The robot's touch panel needs a frame between its dark lens and the glass top. It should look like bright metal and let a cloth or a finger slide across.

All three parts stand on one flat plastic deck, which is the datum. The glass is 3 mm thick and has an opening of 120 x 59 mm with fully round ends. The lens is 104.7 x 43.7 mm, also with round ends, and 3 mm thick. It sits in the middle of the opening. The frame may rise up to 2 mm above the glass. Glass and plastic expand differently, so don't let the frame press on the glass edge.

Loads are finger pressure and wiping, indoors. We need 100,000 a year.

The look asks for metal, but the shape is an oval ring that a mould gives in one shot. I mould it in ABS, which takes chrome plating well, and plate it.

Outside it measures 118 x 57 mm, which leaves 1 mm to the glass all round. Inside it is 105 x 44 mm, so the lens has 0.15 mm a side. That makes the band 6.5 mm wide.

It stands 4 mm high, 1 mm above the glass. Above glass level both flanks slope, 55 degrees from upright outside and 65 inside, and leave a flat crest about 3 mm wide. A cloth runs over it without catching.

A solid band 6.5 mm wide and 4 mm high would sink as it cools, and chrome shows every sink mark. A groove 2.5 mm wide and 2 mm deep in the underside leaves about 2 mm of plastic round it, and two flat feet for the adhesive.

The model, in CadQuery:

```python
"""Panel trim."""

import cadquery as cq

GLASS_T = 3
PANEL_L = 118
PANEL_W = 57
TRIM_W = 6.5


def oval(inset, z=0):
    return cq.Workplane("XY", origin=(0, 0, z)).slot2D(PANEL_L - 2 * inset, PANEL_W - 2 * inset)


result = (
    oval(0).extrude(GLASS_T)
    .union(oval(0, GLASS_T).extrude(1, taper=55))
    .cut(oval(TRIM_W).extrude(GLASS_T))
    .cut(oval(TRIM_W, GLASS_T).extrude(1, taper=-65))
    .cut(oval(2).extrude(2).cut(oval(TRIM_W - 2).extrude(2)))  # cored
)
```
